A solenoid's armature must stop before it reaches the floor of its pole, or residual magnetism may hold it there against the return spring.

Design the stop, with the pole's floor as datum:

- The armature's front face, a ring 25 to 31 mm across with a 0.3 mm chamfer on its outer edge, must stop 3 mm from the floor. Any error here changes the 20.3 mm stroke, which may be 0.6 off either way with all parts together.
- Pole bore: 31.7 mm.
- A fixed tube, 15 mm outside, stands in the middle.
- The return spring, 17.8 mm outside, bears 2 mm from the floor with 8.3 to 18.4 N and must be kept central.
- Magnetic pull at the stop: up to 76 N, plus the impact.
- -40 to +110 °C, 1,200 a year.

The stop works only if it is non-magnetic; in steel it would be part of the pole. Brass is, and it turns quickly from bar.

It is a 3 mm washer, 31.55 mm across, so it drops into the pole with 0.15 mm of play. Its 15.3 mm bore clears the tube. The return spring holds it down with at least 8.3 N, so it needs no fastening.

A recess 18.2 mm across and 1 deep centres the spring's end and leaves 2 mm of brass under it. The armature's face lands outside the recess, on the full thickness. Spread over about 235 mm², 76 N is only 0.3 MPa, which leaves plenty for impact.

Thickness sets the stroke directly, so the side where it is parted from the bar is faced afterwards. The front edges have 0.5 mm chamfers to lead the washer over the tube and into the bore.

The model, in build123d:

```python
"""Stop washer. Its front face, at Z = 0, lies on the pole's floor; the armature lands on the face at Z = -3."""

from build123d import *

BREAK, LEAD_IN = 0.3, 0.5           # chamfers on free edges, and where pieces go together
ARMATURE_D = 31
FRONT_GAP = 0.35
POLE_BORE = ARMATURE_D + 2 * FRONT_GAP
STOP_T, STOP_D, STOP_RECESS = 3, POLE_BORE - 0.15, 1
TUBE_D = 15
SPRING_D = 17.8
STOP_BORE, STOP_RECESS_D = TUBE_D + 0.3, SPRING_D + 0.4


def half_section(*corners):
    """The sketch of a round piece, from (diameter, depth) corners."""
    return Plane.XZ * Face(Wire.make_polygon([(d / 2, -depth) for d, depth in corners]))


def band(inner, outer, depth, length):
    """The sketch of a plain ring, groove or bore."""
    return half_section((inner, depth), (outer, depth), (outer, depth + length), (inner, depth + length))


def rims(part, *corners):
    """The circular edges at (diameter, depth) corners."""
    return [e for e in part.edges().filter_by(GeomType.CIRCLE)
            if any(abs(2 * e.radius - d) < 1e-3 and abs(e.arc_center.Z + depth) < 1e-3 for d, depth in corners)]


with BuildPart() as washer:
    revolve(band(STOP_BORE, STOP_D, 0, STOP_T), Axis.Z)
    revolve(band(0, STOP_RECESS_D, STOP_T - STOP_RECESS, STOP_RECESS), Axis.Z, mode=Mode.SUBTRACT)
    chamfer(rims(washer, (STOP_D, 0), (STOP_BORE, 0)), LEAD_IN)
    chamfer(rims(washer, (STOP_RECESS_D, STOP_T)), BREAK)

result = washer.part
```
